- Closes a bearing housing where a driven shaft comes out.
- Datum: the housing's outer face.
- Housing: 140 mm bore, four M10 threads on a 168 mm circle. On two sides its mounting faces are 100 mm from the axis, and nothing may pass them.
- Bearing: its outer ring ends 20 mm inside the face and must be kept from creeping out. Its inner parts must turn freely.
- Shaft: a 90 mm sleeve, sealed by a 90 × 110 × 12 lip seal.
- A coupling hub begins 20 mm outside the face.
- Dusty, greased, 17 rpm.
- 40 a year.

Everything here is round about one axis, so I turn it from S235 hollow bar and drill four 11 mm holes. At 40 a year a casting would save little.

The flange is 194 mm across, inside the 200 that the mounting faces allow, and 12 mm thick, which leaves 8 mm to the coupling. A 139.9 mm spigot centres it, so the seal runs true to the shaft. The spigot is 19.8 mm long and stops 0.2 mm short of the bearing's outer ring: the ring cannot wander, and the flange still closes on the housing.

Inside, the spigot is opened to 124 mm to clear the turning parts. The seal sits in a 110 mm bore against a lip of 100 mm bore, with its back just below the outer face.

CAD program (CadQuery, mm):

```python
"""Seal cover."""

import cadquery as cq

M10_HOLE = 11
JOURNAL = 80
AXLE_BEARING = (JOURNAL, 140, 33)  # 22216
STUB_SEAL = (90, 110, 12)
BOX_AT = 85
BOX_W = 75
BOX_SHOULDER = 22
BEARING_AT = BOX_AT + BOX_SHOULDER
BEARING_END = BEARING_AT + AXLE_BEARING[2]
COVER_D = 194
COVER_T = 12
COVER_PCD = 168
COVER_RECESS = 124
SPIGOT_L = BOX_AT + BOX_W - BEARING_END - 0.2

# flange
cover = (
    cq.Workplane("XY")
    .circle(COVER_D / 2)
    .extrude(COVER_T)
    .faces(">Z").edges().chamfer(2)
    .faces("<Z").edges().chamfer(0.5)
)

# spigot and its recess
cover = (
    cover.faces("<Z").workplane()
    .circle((AXLE_BEARING[1] - 0.1) / 2)
    .extrude(SPIGOT_L)
    .faces("<Z").edges().chamfer(1)
    .faces("<Z").workplane()
    .circle(COVER_RECESS / 2)
    .cutBlind(-(SPIGOT_L - 6))
    .faces("<Z").edges(cq.selectors.RadiusNthSelector(0)).chamfer(0.5)
)

# seal seat
cover = (
    cover.faces(">Z").workplane()
    .cboreHole(STUB_SEAL[1] - 10, STUB_SEAL[1], COVER_T + 0.5)
    .faces(">Z").edges(cq.selectors.RadiusNthSelector(0)).chamfer(1)
)

# bolt holes
result = (
    cover.faces(">Z").workplane()
    .polarArray(COVER_PCD / 2, 0, 360, 4)
    .hole(M10_HOLE)
)
```
